- Gold tube between a soap pump's rod and its press head; it carries the push down and the soap up. Datum: the rod's top, at rest.
- Rod: 7.4 mm across at the top, 7.9 mm at −23; lock ring 0.08 mm high at −2.5. A 4 mm valve ball in its end must stop with its top at +0.5.
- Guide: ribs leave 11.8 mm, from −14 down to a floor at −35.8. The stroke is 11.5 mm.
- Collar: 12.2 mm hole at −12.3; the tube shows above it.
- Head: bore 10.95 mm at +0.2, narrowing to 10.4 mm at its roof, +24.8.
- Spout: level 6 mm spigot, axis at +20.7, ending 3 mm past the tube's axis. The last 4.5 mm have a flat 1 mm under the spigot's axis, where soap enters.
- Loads: 60 N down, 10 N at the spout's end, 49 mm out. 200,000 a year.

Only the part above the collar shows, so only the hidden foot should rub. A land 9 mm long and 11.5 mm across runs in the guide; above it the tube is 11.2 mm and tapers, clear of ribs and collar. The foot is at −23.3, which leaves 1 mm over the guide's floor when pressed.

I mould it in ABS and metallise the outside, with the cemented seats masked. It runs right up to the head's roof, so the push goes through solid faces and not through cement.

The socket for the rod is 0.1 mm tight over its top 4 mm only, with a groove for the lock ring. Above it a 5 mm duct leads the soap up. Two ribs in the duct leave 2.6 mm between them and stop the ball.

A side core forms the blind cross-hole, whose flat keeps the spout from turning.

The part in FreeCAD (millimetres):

```python
"""Sleeve. Origin: the lower end. It runs up to the head's roof, and holds the spout across its top."""

from math import radians, tan
import FreeCAD as App
import Part
from FreeCAD import Vector

DRAFT = 0.6  # degrees
ABS_GRIP = 0.1
RING_H, RING_W = 0.15, 1.2  # the ring that locks a push fit
SLIP = 0.05  # play of slip fits and cemented seats, on the diameter
LEAD_IN = 0.2
WALL = 0.9
DECK = 1.2
STROKE, OVERRUN = 11.5, 1  # the press, and what is left between foot and guide floor at its end
COLLAR_H = 22
COLLAR_Z = 112.5
EDGE_R = 0.5
SLEEVE_D, SLEEVE_SHOWN = 11.2, 12.5
SLEEVE_SUNK, LAND_D, LAND_L, SEAL_L, DUCT_D, DUCT_RIB_GAP = 11, 11.5, 9, 4, 5, 2.6
HEAD_H = 26.8
TOP_D = 18.6
ROOF_T = 2.2
SPOUT_UP = 20.5
SPOUT_D = 6
SPIGOT_X = -3
KEY_L = 4.5
KEY_DEPTH = 2
STEM_D = 8.2
STEM_L = 37
STEM_RING_DOWN = 2.5
BAR_W = 1
SLEEVE_Z = COLLAR_Z + COLLAR_H - SLEEVE_SUNK
HEAD_Z = COLLAR_Z + COLLAR_H + SLEEVE_SHOWN
SPOUT_Z = HEAD_Z + SPOUT_UP
STEM_Z = SLEEVE_Z - STROKE - OVERRUN - DECK
STEM_TOP_Z = STEM_Z + STEM_L


def lean(length, draft=DRAFT):
    """What draft takes off a radius over this length."""
    return length * tan(radians(draft))


def face(points):
    """A flat face with these corners."""
    corners = [Vector(*p) for p in points]
    return Part.Face(Part.makePolygon(corners + corners[:1]))


def turned(profile):
    """A solid of revolution about the z axis, from (radius, z) points."""
    return face([(x, 0, z) for x, z in profile]).revolve(Vector(0, 0, 0), Vector(0, 0, 1), 360)


def ring(r, z, high):
    """A low V-shaped ring that stands out from the radius r, or in from it if high is negative."""
    return turned([(r - high, z - RING_W), (r + high, z), (r - high, z + RING_W)])


def spigot(d):
    """The spout's root. Its flat keeps the nose pointing down, and opens the bore to the sleeve's duct."""
    flat = Part.makeBox(2 * KEY_L, d, d, Vector(SPIGOT_X - KEY_L, -d / 2, KEY_DEPTH - d / 2 - d))
    root = Part.makeCylinder(d / 2, TOP_D / 2 - SPIGOT_X, Vector(SPIGOT_X, 0, 0), Vector(1, 0, 0))
    return root.cut(flat)


top, stop, spout = HEAD_Z + HEAD_H - ROOF_T - SLEEVE_Z, STEM_TOP_Z - SLEEVE_Z, SPOUT_Z - SLEEVE_Z
r, land, stem, seal = SLEEVE_D / 2, LAND_D / 2, (STEM_D + SLIP) / 2 - lean(STEM_L), (STEM_D - ABS_GRIP) / 2 - lean(STEM_L)
groove, socket = ring(seal + lean(STEM_RING_DOWN), stop - STEM_RING_DOWN, RING_H / 2), spigot(SPOUT_D + SLIP)

# only the land runs in the guide, and it stays under the collar
sleeve = turned([
    (0, 0),
    (land - lean(LAND_L), 0),
    (land, LAND_L),
    (r, LAND_L + LEAD_IN),
    (r - lean(top - LAND_L), top),
    (0, top),
])
end_edges = [e for f in sleeve.Faces if isinstance(f.Surface, Part.Plane) for e in f.Edges]
sleeve = sleeve.makeChamfer(EDGE_R, end_edges)

# the socket sheathes the stem and is tight only at its top
stem_socket = turned([
    (0, 0),
    (stem + lean(stop), 0),
    (stem + lean(SEAL_L + WALL), stop - SEAL_L - WALL),
    (seal + lean(SEAL_L), stop - SEAL_L),
    (seal, stop),
    (0, stop),
])

# duct, whose ribs stop the outlet ball
duct_l = spout - stop
growth = lean(duct_l)  # the ribs thicken upwards, round their corners
half_w, tip = BAR_W / 2, -DUCT_RIB_GAP / 2
corner = Part.makeCone(0, growth, duct_l, Vector(0, 0, 0), Vector(0, 0, 1), 90)
rib = [
    face([
        (-half_w, tip, 0),
        (half_w, tip, 0),
        (half_w + growth, tip, duct_l),
        (-half_w - growth, tip, duct_l),
    ]).extrude(Vector(0, DUCT_RIB_GAP - DUCT_D, 0)),
    face([
        (-half_w, tip, 0),
        (-half_w, tip + growth, duct_l),
        (-half_w, tip, duct_l),
    ]).extrude(Vector(BAR_W, 0, 0)),
    corner.translated(Vector(half_w, tip, 0)),
    corner.rotated(Vector(0, 0, 0), Vector(0, 0, 1), 90).translated(Vector(-half_w, tip, 0)),
]
opposite_rib = [s.rotated(Vector(0, 0, 0), Vector(0, 0, 1), 180) for s in rib]
duct = (
    Part.makeCone(DUCT_D / 2, DUCT_D / 2 - growth, duct_l)
    .cut(rib + opposite_rib)
    .removeSplitter()
    .translated(Vector(0, 0, stop))
)

result = (
    sleeve.cut(stem_socket)
    .cut(groove)
    .cut(duct)
    .cut(socket.translated(Vector(0, 0, spout)))
    .removeSplitter()
)
Part.show(result)
```
